A vacuum gripper with two mounting slots has to hang from a standard robot tool face whose holes do not line up with them. Take the tool axis as x = y = 0, with x along the gripper.

- Robot side: Ø63 face, 10 mm high, with four M6 threads 10 mm deep on a 50 mm circle at 45° to x. A Ø6 hole, 8 mm deep, at (0, 25) takes a dowel that is pressed into the joining part. Above the face the arm widens to Ø92.
- Gripper side: a flat top 170 × 100 mm, with slots along x at y = ±30 for M5 nuts. Ø4 locating holes, 5.5 mm deep, are at (±40, 40.5).
- The gripper must come off without taking the joining part off the robot, and go back one way round only.
- Peak torque is 28 N m about the tool axis. Gripper and carton weigh 5 kg.
- Indoor use. Yearly need: 200.

The tool's screws lie 17.7 mm from the centreline and the slots 30 mm, so a plate has to bridge them. I mill it from 6061-T6 flat bar and leave it bright, since it works indoors.

A 63 mm recess, 4 mm deep, centres the robot's face. The M6 heads sink 6.4 mm into the underside, so the gripper lies flat against it. With 3.6 mm left under each head, the thickness comes to 14 mm. Four M6 screws at about 6 kN carry 4 × 6,000 × 0.15 × 0.025 = 90 N m by friction, well over 28.

The M5 screws sit at (±54, ±30), 62 mm from the axis. A driver therefore passes beside the Ø92 arm, and the gripper comes off while the plate stays. That spacing sets the length of 128 mm; the width is 96 mm.

Both 4 mm dowels are on one side, so the gripper can't be turned round. All outer edges and the mouths of the M5 counterbores are broken by 0.3 mm for the hand: left sharp, the edges round the top and the underside could cut whoever changes the gripper.

CAD program (FreeCAD, mm):

```python
"""Adapter plate."""

import math
import FreeCAD as App
import Part
from FreeCAD import Vector

CLEARANCE = {2.5: 2.9, 3: 3.4, 4: 4.5, 5: 5.5, 6: 6.6}
COUNTERBORE = {3: 6, 4: 8, 5: 10, 6: 11}
LEAD = 0.5  # lead-in chamfer
EDGE = 0.3  # break on the outer edges and the mouths of the M5 counterbores
DOWEL_D = 4
ISO_D = 63
ISO_PCD = 50
ISO_DOWEL = 6
TOP_SLOT_Y = 30
PLATE_LENGTH, PLATE_WIDTH, PLATE_T = 128, 96, 14
PLATE_RECESS, PLATE_SCREW_X, PLATE_SCREW_SEAT, FLANGE_SCREW_SEAT = 4, 54, 8.5, 6.4
PLATE_DOWELS = [(-40, 40.5), (40, 40.5)]
PLATE_SCREWS = [(x * PLATE_SCREW_X, y * TOP_SLOT_Y) for x in (-1, 1) for y in (-1, 1)]


def polar(radius, angle):
    return radius * math.cos(math.radians(angle)), radius * math.sin(math.radians(angle))


def circle_of(pcd, count, start=0):
    return [polar(pcd / 2, start + 360 * i / count) for i in range(count)]


def mirrored(half):
    return half + [(-u, *rest) for u, *rest in reversed(half)]


ISO_HOLES, ISO_DOWEL_PLACE = circle_of(ISO_PCD, 4, 45), (0, ISO_PCD / 2)


def plate_outline():
    x, y = PLATE_LENGTH / 2, PLATE_WIDTH / 2
    return mirrored([(x - EDGE, -y), (x, -y + EDGE), (x, y - EDGE), (x - EDGE, y)])


def hole(x, y, diameter):
    """A cylinder through the whole plate."""
    return Part.makeCylinder(diameter / 2, PLATE_T, Vector(x, y, 0))


def top_circles(shape, diameter):
    """The circular edges of this diameter in the top face."""
    return [e for e in shape.Edges
            if isinstance(e.Curve, Part.Circle)
            and math.isclose(2 * e.Curve.Radius, diameter)
            and abs(e.CenterOfMass.z - PLATE_T) < 1e-6]


points = [Vector(x, y, 0) for x, y in plate_outline()]
part = Part.Face(Part.makePolygon(points + points[:1])).extrude(Vector(0, 0, PLATE_T))
# round the top and the underside
part = part.makeChamfer(EDGE, [e for e in part.Edges if abs(e.CenterOfMass.z - PLATE_T / 2) > 1])

# takes the ISO 9409-1-50-4-M6 flange
part = part.cut(Part.makeCylinder(ISO_D / 2, PLATE_RECESS, Vector(0, 0, PLATE_T - PLATE_RECESS)))
part = part.makeChamfer(LEAD, top_circles(part, ISO_D))

cuts = []
for x, y in ISO_HOLES:
    cuts.append(hole(x, y, CLEARANCE[6]))
    cuts.append(Part.makeCylinder(COUNTERBORE[6] / 2, FLANGE_SCREW_SEAT, Vector(x, y, 0)))
cuts.append(hole(*ISO_DOWEL_PLACE, ISO_DOWEL))
for x, y in PLATE_DOWELS:
    cuts.append(hole(x, y, DOWEL_D))
for x, y in PLATE_SCREWS:
    cuts.append(hole(x, y, CLEARANCE[5]))
    cuts.append(Part.makeCylinder(COUNTERBORE[5] / 2, PLATE_T - PLATE_SCREW_SEAT, Vector(x, y, PLATE_SCREW_SEAT)))
part = part.cut(cuts)
part = part.makeChamfer(EDGE, top_circles(part, COUNTERBORE[5]))

result = part
Part.show(result)
```
